Please design the front housing half of a hand-held electronic dispenser pipette. It carries display, main board and chassis. Origin: tip axis at the foot; y rearward, z up, mm.

- Glass 45.4 x 66.7 x 1.1 on 0.25 tape, over a 40.5 x 57 x 3.2 display centred 2.8 lower. The face leans back 6.5° through the glass's middle at y -27, z 166.
- Main board: front at y -13.5, holes at x ±18, z 143.5 and 170. The display's flex reaches it at z 140.5. Its USB-C socket, centred at y -10.7, z 154, sits in a 9.3 high notch that the rear shell leaves open to the front at x 21.5 to 23.05; close it in front of the socket.
- Chassis: 26 spigot in the foot; ears facing y -6 at x ±16.5, z 137.
- Rear shell and battery cover: seam at y -1.5 along the handle, about -19 at z 140, then parallel to the face. Lugs face y -8.5 at x ±18.3, z 187. Lower edge at z 2.
- Two 3 mm rods at x ±5.5, y -12.8, z 2.2 to 102.2, kept captive.

Fitting a tip pushes the chassis up with 20 N. Expect splashes and 70% ethanol at 15 to 40 °C. Grip at most 50 through. 8,000 a year.

The shell combines a grip, a display frame and many screw points, so at 8,000 a year I mould it in polycarbonate with 2 mm main walls. The mould opens to the front; a slide from below forms the mouth and the sole.

- **Foot.** The sole runs under the rear shell, so one piece surrounds the chassis spigot. The 26.2 mm mouth leaves 0.1 mm all round.
- **Display.** A 1.6 mm recess sets the glass 0.25 mm below the rim, which shields its edge. Recess walls flare 7.5° because the face leans 6.5°; that leaves 1° of draft.
- **Bosses.** They are 4.6 mm across at the screw end. The two for the chassis are cored from the display well, where the glass seals their openings.
- **Seam.** A 1.2 mm lip locates the rear shell.
- **Rods.** Two ribs stand 3 mm above the rods, so a loose one cannot escape.

The ledge under the glass narrows to about 0.5 mm at the well's lower corners. Its seal must be tested there.

The part in FreeCAD (millimetres):

```python
"""Front shell."""

import math
import FreeCAD as App
import Part
from FreeCAD import Vector

ROWS = [
    (0, 17.2, -2, -19.3, 19.1, 0.62, 0.66),
    (0.4, 18.3, -2, -20.4, 20.2, 0.62, 0.66),
    (3, 18.3, -2, -20.4, 20.2, 0.62, 0.66),
    (38, 18.8, -2, -21, 20.9, 0.62, 0.66),
    (75, 17.7, -2, -20.2, 20.3, 0.62, 0.66),
    (100, 16.7, -2, -19.3, 19.9, 0.62, 0.68),
    (113, 17.2, -2, -19.8, 20.8, 0.66, 0.73),
    (123, 19.2, -2.5, -23, 22.8, 0.82, 0.8),
    (128, 21.7, -7.5, -28.5, 23.8, 0.95, 0.81),
    (131.5, 23.9, -15, -34, 24.4, 0.95, 0.8),
    (136, 25, -20, -38, 24.6, 0.95, 0.79),
    (145, 25, -19, -38, 25.4, 0.95, 0.79),
    (163, 25, -17, -36, 24.4, 0.95, 0.78),
    (190, 25, -13.9, -33, 18, 0.95, 0.76),
    (197, 25, -13.1, -32, 14, 0.95, 0.75),
    (199.7, 23.2, -12.8, -32, 9, 0.95, 0.75),
    (200.6, 16, -12.7, -32, 2, 0.95, 0.75),
    (201, 7, -12.6, -32, -5, 0.95, 0.75),
]
HEIGHT = ROWS[-1][0]
WALL = 2
DRAFT = 2
ROOF_FALL = (0.03, 0.1)  # slope of the roof to the front and to the rear
SEAM_BACK, LIP, LIP_PLAY = 0.5, 1.2, 0.1
FOOT, FOOT_CORNER, FOOT_DRAFT = 2, 4.5, 0.6
LEAN, FACE_Y, FACE_Z, RIM_R = 6.5, -27, 166, 0.8
GLASS_OUTLINE = [(-22.7, -32.8, 3.5), (0, -33.8, 300), (22.7, -32.8, 3.5), (22.7, 32.2, 3.5), (0, 33.7, 220), (-22.7, 32.2, 3.5)]
GLASS_T, GLASS_SUNK, GLASS_PLAY, TAPE_T = 1.1, 0.25, 0.2, 0.25
LIT, SCREEN_UP = (36.7, 49), -0.8
MODULE, MODULE_BROW = (40.5, 57, 3.2), 2  # a narrow-border module with its touch panel, 2 over the lit area and 6 under it
MODULE_UP = SCREEN_UP + LIT[1] / 2 + MODULE_BROW - MODULE[1] / 2
WELL_SIZE, WELL_UP = (MODULE[0] + 0.4, MODULE[1] + 3.2), MODULE_UP + 1.4
LEDGE = GLASS_SUNK + GLASS_T + TAPE_T
WELL, WELL_FLOOR = LEDGE + MODULE[2] + 0.25, 1.5
FLEX_Z, FLEX_SLOT = 140.5, (12, 2.4)
BROW_Y, BROW_Z, BROW_POCKET = -20.3, 197, (30, 1.7)  # cores out the wall over the display
LONG_SCREW_L = 9.5
PILOT = 1.75
BOSS_D = 4.6
EAR_T = 2
LONG_PILOT = LONG_SCREW_L - EAR_T + 0.7
BOARD_T = 1.2
MAIN_Y = -13.5
MAIN_HALF = 21.3
MAIN_SCREWS = [(x, z) for x in (-18, 18) for z in (143.5, 170)]
BOARD_RIBS = [(-7, 186), (7, 186)]
CHASSIS_SCREWS = [(-16.5, 137), (16.5, 137)]
LUG_SCREWS = [(-18.3, 187), (18.3, 187)]
LUG_Y = -8.5
USB_Y = MAIN_Y + BOARD_T + 1.6
USB_Z = 154
USB_SOCKET = (3.6, 9.3)
USB_FLOOR = (MAIN_HALF + 0.2, 23.05)
SPIGOT_D = 26
RODS = [(-5.5, -12.8), (5.5, -12.8)]
ROD_D = 3
ROD_L = 100
ROD_Z, KEEPER_GAP = FOOT + 0.2, 3  # the rods stand on the foot, under ribs of the front shell
RAIL_Y = 6
FACE = App.Placement(Vector(0, FACE_Y, FACE_Z), App.Rotation(Vector(1, 0, 0), 90 - LEAN))
SEAM_Y = ROWS[0][2] + SEAM_BACK
FLOOR = App.Placement(Vector(0, SEAM_Y + FOOT_CORNER, FOOT), App.Rotation(Vector(1, 0, 0), -FOOT_DRAFT))


def tan(degrees):
    return math.tan(math.radians(degrees))


def upright(y):
    """The plane at y, with product x and z as its axes. It faces the front."""
    return App.Placement(Vector(0, y, 0), App.Rotation(Vector(1, 0, 0), 90))


def sunk(depth):
    """The plane at this depth under the display face."""
    return FACE * App.Placement(Vector(0, 0, -depth), App.Rotation())


def over(plane):
    """A block that fills the space over a plane."""
    return Part.makeBox(500, 500, 300, Vector(-250, -250, 0)).transformed(plane.toMatrix())


def pins(plane, places, d, length, taper):
    """Round bosses or holes with draft."""
    end = d / 2 - length * tan(taper)
    return [Part.makeCone(d / 2, end, length, Vector(x, y, 0)).transformed(plane.toMatrix()) for x, y in places]


def pads(plane, places, size, length, taper=0):
    """Oblong ribs, pads or pockets."""
    solids = []
    for x, y in places:
        wires = []
        for z, grow in ((0, 0), (length, -abs(length) * tan(taper))):
            a, b = size[0] / 2 + grow, size[1] / 2 + grow
            corners = [(-a, -b), (a, -b), (a, b), (-a, b), (-a, -b)]
            wires.append(Part.makePolygon([Vector(x + u, y + v, z) for u, v in corners]))
        solids.append(Part.makeLoft(wires, True, True).transformed(plane.toMatrix()))
    return solids


def both_sides(x, y):
    return [(-x, y), (x, y)]


def spans(points):
    """The quadratic arcs of the smooth curve that these points guide."""
    joints = [points[0], *((a + b) * 0.5 for a, b in zip(points[1:-2], points[2:-1])), points[-1]]
    return list(zip(joints, points[1:-1], joints[1:]))


def section(z, half, widest, front, rear, *fullness):
    """Guide points of the four quarters of the housing's section. Both halves lean in from the widest line."""
    return [[Vector(side * x, widest + f * (end - widest), z - fall * (z / HEIGHT) ** 8 * f * abs(end - widest))
             for x, f in ((half, 0), (half - min(tan(DRAFT) * abs(end - widest), half * (1 - k)), k), (half * k, 1), (0, 1))]
            for end, k, fall in zip((front, rear), fullness, ROOF_FALL) for side in (1, -1)]


def inset(column, wall):
    """One column of the rows as points (z, size), moved square to itself by wall."""
    line = [Vector(row[0], row[column], 0) for row in ROWS[2:]]
    normals = [Vector(b.y - a.y, a.x - b.x, 0).normalize() for a, b in zip(line, line[1:])]
    return [p + (m + n) * (wall / (1 + m.dot(n))) for p, m, n in zip(line, normals[:1] + normals, normals + normals[-1:])]


def size_at(line, z):
    a, b = next((pair for pair in zip(line, line[1:]) if z < pair[1].x), line[-2:])
    return a.y + (b.y - a.y) * min((z - a.x) / (b.x - a.x), 1)


def bezier_edge(points):
    curve = Part.BezierCurve()
    curve.setPoles(list(points))
    return curve.toShape()


def bezier_face(points):
    surface = Part.BezierSurface()
    surface.increase(len(points) - 1, len(points[0]) - 1)
    for i, row in enumerate(points, 1):
        for j, point in enumerate(row, 1):
            surface.setPole(i, j, point)
    return surface.toShape()


def body(wall=0, shift=0):
    """The housing as one smooth solid, or the room inside a wall, with its widest line moved back by shift."""
    rows = ROWS
    if wall:
        columns = [inset(2, 0), inset(3, -wall), inset(4, wall), inset(5, 0), inset(6, 0)]
        rows = [[p.x, p.y, *(size_at(line, p.x) for line in columns)] for p in inset(1, wall)]
        rows[0][0] = FOOT / 2
    nets = list(zip(*(section(z, half, widest + shift, *rest) for z, half, widest, *rest in rows)))
    skin = [bezier_face(patch) for net in nets for patch in zip(*map(spans, zip(*net)))]
    ends = [Part.Face(Part.Wire([bezier_edge(a[k]), bezier_edge(b[k]), Part.LineSegment(a[k][0], b[k][0]).toShape()]))
            for a, b in (nets[:2], nets[2:]) for k in (0, -1)]
    return Part.Solid(Part.Shell(skin + ends))


def ahead(shift=0, low=None):
    """All that lies in front of the seam, moved back by shift: with the foot, or from the height low upward."""
    side = -70
    start = Vector(side, SEAM_Y + shift, FOOT + FOOT_CORNER if low is None else low)
    seam = [start, *(Vector(side, row[2] + SEAM_BACK + shift, row[0]) for row in ROWS[5:12])]
    seam.append(seam[-1] + Vector(0, tan(LEAN), 1) * 100)
    top = seam[-1].z
    curve = Part.BSplineCurve()
    curve.buildFromPoles(seam, False, 2)
    edges = [curve.toShape()]
    if low is None:
        corner = Vector(side, SEAM_Y + FOOT_CORNER, FOOT)
        radius = 1.2 * FOOT_CORNER
        bulge = radius - math.sqrt(radius ** 2 - ((corner - start).Length / 2) ** 2)
        middle = (start + corner) * 0.5 + Vector(0, -1, -1).normalize() * bulge
        edges.append(Part.Arc(start, middle, corner).toShape())
        outline = [corner, corner + Vector(0, 1, -tan(FOOT_DRAFT)) * 40, Vector(side, 40, -40), Vector(side, -80, -40)]
    else:
        outline = [start, Vector(side, -80, low)]
    edges += Part.makePolygon(outline + [Vector(side, -80, top), seam[-1]]).Edges
    return Part.Face(Part.Wire(edges)).extrude(Vector(-2 * side, 0, 0))


def rounded(corners, grow, z):
    """A wire at height z round corners (x, y, radius), moved outward by grow."""
    points = [Vector(x, y, z) for x, y, radius in corners]
    normals = [Vector(b.y - a.y, a.x - b.x, 0).normalize() for a, b in zip(points, points[1:] + points[:1])]
    arcs = []
    for p, (x, y, radius), m, n in zip(points, corners, normals[-1:] + normals[:-1], normals):
        centre = p - (m + n) * (radius / (1 + m.dot(n)))
        arcs.append([centre + d * (radius + grow) for d in (m, (m + n).normalize(), n)])
    edges = []
    for arc, following in zip(arcs, arcs[1:] + arcs[:1]):
        edges.append(Part.Arc(*arc).toShape())
        edges.append(Part.LineSegment(arc[2], following[0]).toShape())
    return Part.Wire(edges)


room = body(WALL, SEAM_BACK + LIP + 0.3)
room = room.common(over(FLOOR))
room = room.cut(over(sunk(LEDGE + WELL_FLOOR)))
room = room.cut(pads(sunk(WELL + WELL_FLOOR), [(0, WELL_UP + 10 - 1.7)], (70, WELL_SIZE[1] + 20), WELL, -LEAN - 1))

bosses = []
for places, top in ((MAIN_SCREWS, MAIN_Y), (CHASSIS_SCREWS, -RAIL_Y), (LUG_SCREWS, LUG_Y)):
    bosses += pins(upright(top), places, BOSS_D, 25, -1)
bosses += pads(upright(MAIN_Y), BOARD_RIBS, (1.2, 6), 10, -0.6)
# a tongue closes the floor of the USB pocket in front of the socket
bosses += pads(upright(USB_Y - USB_SOCKET[0] / 2), [(sum(USB_FLOOR) / 2, USB_Z)], (USB_FLOOR[1] - USB_FLOOR[0], USB_SOCKET[1] - 0.4), 14, -0.6)
front = over(sunk(LEDGE + WELL_FLOOR / 2))
bosses = [boss.cut(front) for boss in bosses]

# ribs over the guide rods
keepers = pads(upright(RODS[0][1] + ROD_D / 2), both_sides(RODS[1][0], ROD_Z + ROD_L + KEEPER_GAP + 2), (1.2, 4), 10, -0.6)
inner = body(WALL / 2)
keepers = [keeper.common(inner) for keeper in keepers]

shell = body().common(ahead())
shell = shell.cut(over(FACE))
to_face = FACE.inverse()
rim = max((f for f in shell.Faces if abs(to_face.multVec(f.CenterOfMass).z) < 0.001), key=lambda f: f.Area)
shell = shell.makeFillet(RIM_R, rim.Edges)
lip = body(WALL / 2 + LIP_PLAY / 2).common(ahead(LIP, FOOT + FOOT_CORNER + 1.2))
shell = shell.fuse(lip.cut(over(sunk(WELL))))
shell = shell.cut(room)
shell = shell.fuse(bosses)
shell = shell.fuse(keepers)
# recess for the glass, well for the display, slot for its flex
recess_h = LEDGE + 0.5
recess = Part.makeLoft([rounded(GLASS_OUTLINE, GLASS_PLAY, 0),
                        rounded(GLASS_OUTLINE, GLASS_PLAY + recess_h * tan(LEAN + 1), recess_h)], True, True)
shell = shell.cut(recess.transformed(sunk(LEDGE).toMatrix()))
shell = shell.cut(pads(sunk(WELL), [(0, WELL_UP)], WELL_SIZE, WELL - LEDGE + 0.1, -LEAN - 1))
shell = shell.cut(pads(upright(MAIN_Y), [(0, FLEX_Z)], FLEX_SLOT, 13))
shell = shell.cut(pads(upright(BROW_Y), [(0, BROW_Z)], BROW_POCKET, -5, -1))
for places, top, depth in ((MAIN_SCREWS, MAIN_Y, 6.5), (CHASSIS_SCREWS, -RAIL_Y, LONG_PILOT), (LUG_SCREWS, LUG_Y, LONG_PILOT)):
    shell = shell.cut(pins(upright(top), places, PILOT + 0.05, depth, 0.55))
shell = shell.cut(pins(upright(-RAIL_Y - LONG_PILOT), CHASSIS_SCREWS, 2.2, 20, -1))  # cored from the well, inside the seal
shell = shell.cut(Part.makeCylinder((SPIGOT_D + 0.2) / 2, FOOT + 1))  # mouth

result = shell.removeSplitter()
Part.show(result)
```
